A drone's thin hood is an arch of 47 mm inside radius with a 1 mm wall, and needs something to be screwed to along each side. What there is inside is a flat deck, whose underside lies 7 mm below the arch's axis and whose edge is 45.5 mm from the middle. Three tapping screws, 2.2 × 6.5 mm, come through the hood 30 mm apart, pointing at the arch's axis from 14° below horizontal. A cable notch in the deck's edge begins 33.5 mm behind the middle screw and must stay open; a bulkhead stands 35 mm ahead of that screw. The screws hold only the hood against wind and handling, but come out for every service. Needed: 500 a year.

A small strip glued under the deck's edge gives the screws something to bite into. It is sintered in PA12: tough enough for repeated use of tapping screws, and with no tool to pay for.

Its outer face follows the hood's 47 mm radius, so the thin hood is backed where the screws pull. The strip is 6.5 mm high and reaches inward to 39 mm from the middle. Along a screw's slanted line that gives about 6.8 mm of nylon for a pilot hole 6.2 mm deep, and the screw uses 5.5 mm of it. The pilot is 1.7 mm wide.

The length is 66 mm. That leaves 3 mm beyond each end screw, stops 0.5 mm short of the cable notch, and clears the bulkhead by 2 mm. The flat top bonds to the deck over 6.5 × 66 = 429 mm², plenty for a hood.

CAD program (CadQuery, mm):

```python
"""Hood ledge. Under each edge of the deck; the hood's screws bite into it.

x runs along the deck from the middle screw, y outward from the drone's middle; the arch's axis lies at z = 77.5."""

import math
import cadquery as cq

LEFT = 1
HOOD_R, HOOD_Z, HOOD_WALL = 48, 77.5, 1
HOOD_SCREWS, HOOD_SCREW_DIP = (-67, -37, -7), 14
DECK_Z = 70.5
DECK_TABS = 38
TAPPING_PILOT = 1.7


def sin(degrees):
    return math.sin(math.radians(degrees))


def cos(degrees):
    return math.cos(math.radians(degrees))


def hood_screw_seat(x, side):
    """On the hood's outside, z outward."""
    out = cq.Vector(0, side * cos(HOOD_SCREW_DIP), -sin(HOOD_SCREW_DIP))
    return cq.Plane(cq.Vector(x, 0, HOOD_Z) + out * HOOD_R, xDir=(1, 0, 0), normal=out)


half = (HOOD_SCREWS[2] - HOOD_SCREWS[0]) / 2
bar = (
    cq.Workplane("XY")
    .box(2 * (half + 3), 10, 6.5, centered=(True, False, False))
    .translate((0, DECK_TABS + 1, DECK_Z - 6.5))
)
pilots = (
    cq.Workplane(hood_screw_seat(0, LEFT))
    .pushPoints([(x, 0) for x in (-half, 0, half)])
    .circle(TAPPING_PILOT / 2)
    .extrude(-7.2)
)
ledge = (
    cq.Workplane("YZ")
    .center(0, HOOD_Z)
    .circle(HOOD_R - HOOD_WALL)
    .extrude(half + 3, both=True)
    .intersect(bar)
    .cut(pilots)
)

result = ledge
```
